Face plate of a 208 V plug; self-extinguishing; 100,000 a year. Millimetres; depths from its face, radii from its axis.

Contacts 1.78 thick, outside radius 13.2, widths 10.4, 7.8, 10.4 and 11.4, pass at −2°, 93°, 178° and 276°; the last has a tab reaching in to 9.1. Each contact's inner lug, 5 wide and 0.7 high, pushes forward at depth 3 with 33 N. A 4.75 pin on the axis has a 7.0 collar from depth 3 and a 4.6 strap toward 224°, which turns back there with its outer face at 15.2.

The terminal cover joins at 7.5, radius 23.9. Its 8.3-wide pockets lie at those five angles, shifted sideways +1.4, −1.2, −2.7, +2.0 and 0; cages in them start at 11 and must not slide forward. Its 2.9x13 screws seat at 17, radius 19, 30° and 197°.

Two 3.5 screws (shank 2.7, head 6.6x2.9) at radius 20.5, −38° and 142°, must stay captive, heads sunk.

Everything here points along the axis, so I mould it in PA6 V0 with a straight draw and no slides. It is a disc of 24 mm radius, 7.5 mm deep.

The face is 3 mm thick, which puts its back against the lugs. Each lug bears on about 2.5 mm², so 33 N gives 13 MPa. The slots and the pin hole are 0.05 mm clear of the metal all round, and the last slot is opened inward for the tab. Behind the face, 1.6 mm ribs wall off a cell for each contact, with a well for the collar and a channel for the strap.

Five pads, 8.2 mm wide, enter the cover's pockets. They stop 0.2 mm short of the cages and keep them in place. Two 5.8 mm posts reach 14 mm deep and take the last 10 mm of the cover's screws.

The notches for the other screws are 4.7 mm deep, so the heads lie 1.8 mm below the face with 2.8 mm of solid nylon under them. A 3.0 mm hole passes the shank but not the thread.

CAD program (CadQuery, mm):

```python
"""Front body."""

from math import cos, radians, sin, tan
import cadquery as cq

DRAFT, PLAY, FIT = 0.6, 0.2, 0.05
SLOPE = tan(radians(DRAFT))
BLADE_T, BLADE_R = 1.78, 13.2
PIN_D = 4.75
BEND_R = 1.5
FORM_W = 17.4
POLES = (-2, 93, 178, 276)  # X, Y, Z, W: uneven, so that the plug enters one way only
WIDE = dict(root=5.2, aside=1.4)
NARROW = dict(root=3.9, aside=-1.2)
OFFSET = WIDE | dict(aside=-2.7)
NEUTRAL = dict(root=5.7, aside=2, key=(10.2, 21.2))
BLADES = (WIDE, NARROW, OFFSET, NEUTRAL)
TAB_FROM, TAB_TO, TAB_LEG = 13, 80, 0.8  # the neutral's key tab: angles of its bend, straight end
TAB_END = (BLADE_R - BLADE_T - BEND_R) * cos(radians(TAB_FROM)) + BEND_R * cos(radians(TAB_TO)) - TAB_LEG
BODY_R, FACE_EDGE = 24, 0.3
SCREW_AT, SCREW_R, NOTCH_W, NOTCH_Z = -38, 20.5, 8.4, -4.7
FACE_T, JOINT_Z, BODY_WALL, RIB_T, THIN_WALL = 3, -7.5, 2, 1.6, 1.1
PAD_T = 2
COVER_SCREWS, POST_R, POST_D, POST_Z = (30, 197), 19, 5.8, -14
TAIL_W = 4.6
TERMINAL_Z = -16
CAGE_L = 10
CAGE_SIDE = 1.5
GROUND_AT = 224
STRAP_R = 15.2
COLLAR_D = 7
CAGE_W = TAIL_W + 2 * (PLAY + CAGE_SIDE)
TAILS = [*[(a, BLADE_R, sizes["aside"]) for a, sizes in zip(POLES, BLADES)], (GROUND_AT, STRAP_R, 0)]
CAPTIVE_HOLE = 3


def turned(part, angle):
    return part.rotate((0, 0, 0), (0, 0, 1), angle)


def polar(r, angle):
    return r * cos(radians(angle)), r * sin(radians(angle))


def cone(r1, r2, height, base):
    return cq.Workplane(obj=cq.Solid.makeCone(r1, r2, height, cq.Vector(*base)))


def drafted_bar(x, z, length, width, height, slope=SLOPE):
    """A bar from x outward, standing on z, its sides spreading upward by the slope."""
    spread = 2 * height * slope
    return (
        cq.Workplane("XY", origin=(x + length / 2, 0, z))
        .rect(length, width)
        .workplane(offset=height)
        .rect(length + spread, width + spread)
        .loft()
    )


def drafted_slot(z, width, height):
    """A slot about a screw, of that width at z, wider above and narrower below."""
    end_w = width + 2 * height * SLOPE
    return (
        cq.Workplane("XY", origin=(SCREW_R + 3, 0, z))
        .slot2D(6 + width, width)
        .workplane(offset=height)
        .slot2D(6 + end_w, end_w)
        .loft()
    )


def blade_section(depth, key=False):
    """All that lies under the blade's curve, at that depth from its inner face."""
    r = BLADE_R - BLADE_T + depth
    side = FORM_W / 2
    edge = (r * r - side * side) ** 0.5
    section = cq.Workplane("XY").moveTo(0, side).lineTo(edge, side)
    if key:
        bend = BEND_R + depth
        x, y = polar(r - bend, -TAB_FROM)
        mid_x, mid_y = polar(bend, -(TAB_FROM + TAB_TO) / 2)
        end_x, end_y = polar(bend, -TAB_TO)
        section = (
            section.threePointArc((r, 0), polar(r, -TAB_FROM))
            .threePointArc((x + mid_x, y + mid_y), (x + end_x, y + end_y))
            .line(*polar(4, -TAB_TO - 90))
            .hLineTo(0)
        )
    else:
        section = section.threePointArc((r, 0), (edge, -side)).lineTo(0, -side)
    return section.close()


body = cone(BODY_R + JOINT_Z * SLOPE, BODY_R, -JOINT_Z, (0, 0, JOINT_Z)).faces(">Z").edges().chamfer(FACE_EDGE)

# a walled cell for each blade, and a well and channel for the ground pin and its strap
cell_h = -FACE_T - JOINT_Z
draw = cell_h * SLOPE
cell_r = BODY_R - BODY_WALL
collar_r = COLLAR_D / 2 + RIB_T
well_r = COLLAR_D / 2 + 2 * FIT
cells = cone(cell_r, cell_r - draw, cell_h, (0, 0, JOINT_Z)).cut(
    cone(collar_r, collar_r + draw, cell_h, (0, 0, JOINT_Z))
)
rib = drafted_bar(0, JOINT_Z, BODY_R, RIB_T, cell_h)
for angle in (SCREW_AT, SCREW_AT + 180, GROUND_AT, GROUND_AT + 180):
    cells = cells.cut(turned(rib, angle))
notch_wall = drafted_slot(JOINT_Z, NOTCH_W + 2 * THIN_WALL, cell_h)
for angle in (SCREW_AT, SCREW_AT + 180):
    cells = cells.cut(turned(notch_wall, angle))
post_web = drafted_bar(POST_R, JOINT_Z, POST_D, POST_D - 2, cell_h)
for angle in COVER_SCREWS:
    cells = cells.cut(turned(post_web, angle))
channel_wall = drafted_bar(0, JOINT_Z, STRAP_R + 1, TAIL_W + 2 * (FIT + THIN_WALL), cell_h)
cells = cells.cut(turned(channel_wall, GROUND_AT))
# the channel ends inside the ground's pad
channel = drafted_bar(0, JOINT_Z, STRAP_R + 0.5, TAIL_W + PLAY, cell_h, -SLOPE)
well = cone(well_r, well_r - draw, cell_h, (0, 0, JOINT_Z))
body = body.cut(cells).cut(turned(channel, GROUND_AT).union(well))

# pads that enter the cover's pockets, to locate it and keep the cages in; posts for its screws
pad = drafted_bar(
    PLAY, TERMINAL_Z + CAGE_L / 2 + PLAY, PAD_T, CAGE_W + PLAY, -FACE_T - TERMINAL_Z - CAGE_L / 2
)
for angle, r, aside in TAILS:
    body = body.union(turned(pad.translate((r, aside, 0)), angle))
for angle in COVER_SCREWS:
    foot = (*polar(POST_R, angle), POST_Z)
    body = body.union(cone(POST_D / 2 - 0.1, POST_D / 2 + 0.02, -FACE_T - POST_Z, foot))
    body = body.cut(cone(2.4 / 2, 2.16 / 2, -FACE_T - POST_Z, foot))

# blade slots and pin hole
for angle, sizes in zip(POLES, BLADES):
    window = (
        cq.Workplane("XY")
        .box(BLADE_R, 2 * (sizes["root"] + FIT), FACE_T, centered=(False, True, False))
        .translate((TAB_END - FIT, 0, -FACE_T))
    )
    slot = (
        blade_section(BLADE_T + FIT)
        .extrude(-FACE_T)
        .cut(blade_section(-FIT, "key" in sizes).extrude(-FACE_T))
        .intersect(window)
    )
    body = body.cut(turned(slot, angle))
body = body.cut(cq.Workplane("XY").circle(PIN_D / 2 + FIT).extrude(-FACE_T))

# screw notches
notch = drafted_slot(0, NOTCH_W, NOTCH_Z)
for angle in (SCREW_AT, SCREW_AT + 180):
    body = body.cut(turned(notch, angle))
body = body.cut(
    cq.Workplane("XY").polarArray(SCREW_R, SCREW_AT, 360, 2).circle(CAPTIVE_HOLE / 2).extrude(POST_Z)
)

result = body
```
